The foot of a printer's lift: it joins the column to the deck and carries the motor underneath. Heights are from the column's back, x from its middle.
- Deck: lies flat on it, held by four M8 bolts at x ±60.5, 6.75 and 23.25 high.
- Column, 80 wide and 26 high, on the upper face: M4 x 12 button screws at x ±35, 5 and 14 high, entering 9 to 10; 3 mm dowels at x ±34, 21 high, standing 3 out.
- Motor: pilot 22 x 2 on an axis 35 high; M3 threads on a 31 square, 4.5 deep. A coupling starts 11 above its flange.
- The carriage comes down onto the upper face, from 37 high upwards.
- A home flag passes at x -27 to -40, from 48 high.
- Worst load: 222 N upward, 158 from the back.
- 1,000 a year, indoors.

Everything meets at one flat plate, so I mill it from 6061-T6. The pilot bore and dowel holes are cut from the same side, which puts the motor on the screw's axis.

Ears 30 mm high reach out to the deck bolts. In the worst case the bolts of one ear hold about 900 N, 20.5 mm from the column's side. At 5 mm thick the ear's root sees, averaged over its width, 900 x 20.5 / (30 x 5²/6) = 148 MPa, which the alloy stands. The plate also stays well short of the coupling.

No M3 or M4 head may stand proud on either face. The M3 heads sink 3 mm into the upper face, where the carriage lands, and 6 mm screws then enter the motor by 4 mm. The M4 heads sink 2.5 mm into the underside so that it lies flat on the deck. The upper corner at x -40 is cut away by 15 x 12 mm for the flag.

CAD program (CadQuery, mm):

```python
"""Motor plate. z = 0 is the face that carries the motor."""

import cadquery as cq

AXIS_Z = 35  # height of the screw's axis
EDGE = 0.5  # chamfer on the plates' outlines
BREAK = 0.3  # chamfer on small holes and minor edges
CLEARANCE = {3: 3.4, 4: 4.5}
DOWEL_EASY = 3.02
DOWEL_DRILLED = 2.9
DOWEL_SOCKET, DOWEL_SLOT = 3.5, 0.6  # depth in the mating plate; the slot's extra length
REAM_RUNOUT = 0.6  # drilled beyond the reamer
BASE_W = 80
BASE_SCREW_X = 35
FOOT_SCREW_Z = (5, 14)  # heights of the M4 screws into the column
BASE_DOWEL_Z = 21
RAIL_W = 12
RAIL_X = (BASE_W - RAIL_W) / 2
PLATE_H = 58
BUTTON_SINK_D = 8
FOOT_T, FOOT_R, FOOT_ROOT_R = 5, 3, 4
EAR_SPAN, EAR_H = 136, 30
EAR_HOLE, EAR_HOLES_X, EAR_HOLES_Z = 9, 121, 16.5  # clear M8 bolts
SENSOR_CUT_W, SENSOR_CUT_H = 15, 12  # passes the home flag to the printer's sensor
MOTOR_SINK_D, MOTOR_SINK = 7, 3
FOOT_SINK = 2.5
PILOT_BORE = 22.1  # takes the NEMA 17 pilot
MOTOR_HOLES = 31
SIDES = (-1, 1)
FOOT_SCREWS = [(s * BASE_SCREW_X, z) for s in SIDES for z in FOOT_SCREW_Z]
BASE_DOWELS = [(s * RAIL_X, BASE_DOWEL_Z) for s in SIDES]
EAR_HOLES = [(s * EAR_HOLES_X / 2, (EAR_H + t * EAR_HOLES_Z) / 2) for s in SIDES for t in SIDES]
MOTOR_CORNERS = [(s * MOTOR_HOLES / 2, t * MOTOR_HOLES / 2) for s in SIDES for t in SIDES]
MOTOR_SCREWS = [(x, AXIS_Z + y) for x, y in MOTOR_CORNERS]
FOOT_OUTLINE = [
    (-EAR_SPAN / 2, 0, FOOT_R), (EAR_SPAN / 2, 0, FOOT_R), (EAR_SPAN / 2, EAR_H, FOOT_R),
    (BASE_W / 2, EAR_H, FOOT_ROOT_R), (BASE_W / 2, PLATE_H, FOOT_R),
    (SENSOR_CUT_W - BASE_W / 2, PLATE_H, FOOT_R), (SENSOR_CUT_W - BASE_W / 2, PLATE_H - SENSOR_CUT_H, FOOT_ROOT_R),
    (-BASE_W / 2, PLATE_H - SENSOR_CUT_H, FOOT_R), (-BASE_W / 2, EAR_H, FOOT_ROOT_R), (-EAR_SPAN / 2, EAR_H, FOOT_R),
]


def at_dowel(edge):
    """Whether an edge belongs to the mouth of a dowel's hole or slot."""
    centre = edge.Center()
    return abs(abs(centre.x) - RAIL_X) < DOWEL_EASY and abs(centre.y - BASE_DOWEL_Z) < DOWEL_EASY


plate = cq.Workplane("XY").polyline([(x, y) for x, y, r in FOOT_OUTLINE]).close().extrude(FOOT_T)
for radius in (FOOT_R, FOOT_ROOT_R):
    corners = [
        plate.edges(cq.selectors.NearestToPointSelector((x, y, FOOT_T / 2))).val()
        for x, y, r in FOOT_OUTLINE
        if r == radius
    ]
    plate = plate.newObject(corners).fillet(radius)

# outline and pilot bore
plate = (
    plate.faces(">Z").workplane(origin=(0, 0, 0))
    .pushPoints([(0, AXIS_Z)]).hole(PILOT_BORE)
    .faces("|Z").edges().chamfer(EDGE)
)

# ear holes
plate = (
    plate.faces(">Z").workplane(origin=(0, 0, 0))
    .pushPoints(EAR_HOLES).hole(EAR_HOLE)
    .edges("%CIRCLE").filter(lambda e: e.IsClosed() and abs(e.Center().x) > BASE_W / 2)
    .chamfer(BREAK)
)

# NEMA 17 pattern
plate = (
    plate.faces(">Z").workplane(origin=(0, 0, 0))
    .pushPoints(MOTOR_SCREWS).cboreHole(CLEARANCE[3], MOTOR_SINK_D, MOTOR_SINK)
)

# screws into the column, from the motor's face, where the workplane's y points down
plate = (
    plate.faces("<Z").workplane(origin=(0, 0, 0))
    .pushPoints([(x, -y) for x, y in FOOT_SCREWS]).cboreHole(CLEARANCE[4], BUTTON_SINK_D, FOOT_SINK)
)

# a reamed hole, and a slot along x which takes up the error in two dowels' distance
plate = (
    plate.faces(">Z").workplane(origin=(0, 0, 0))
    .pushPoints(BASE_DOWELS[:1]).hole(DOWEL_DRILLED, DOWEL_SOCKET + REAM_RUNOUT)
    .pushPoints(BASE_DOWELS[:1]).hole(DOWEL_EASY, DOWEL_SOCKET)
    .pushPoints(BASE_DOWELS[1:]).slot2D(DOWEL_SLOT + DOWEL_EASY, DOWEL_EASY)
    .cutBlind(-(DOWEL_SOCKET + REAM_RUNOUT))
    .faces(">Z").edges().filter(at_dowel).chamfer(BREAK)
)

result = plate
```
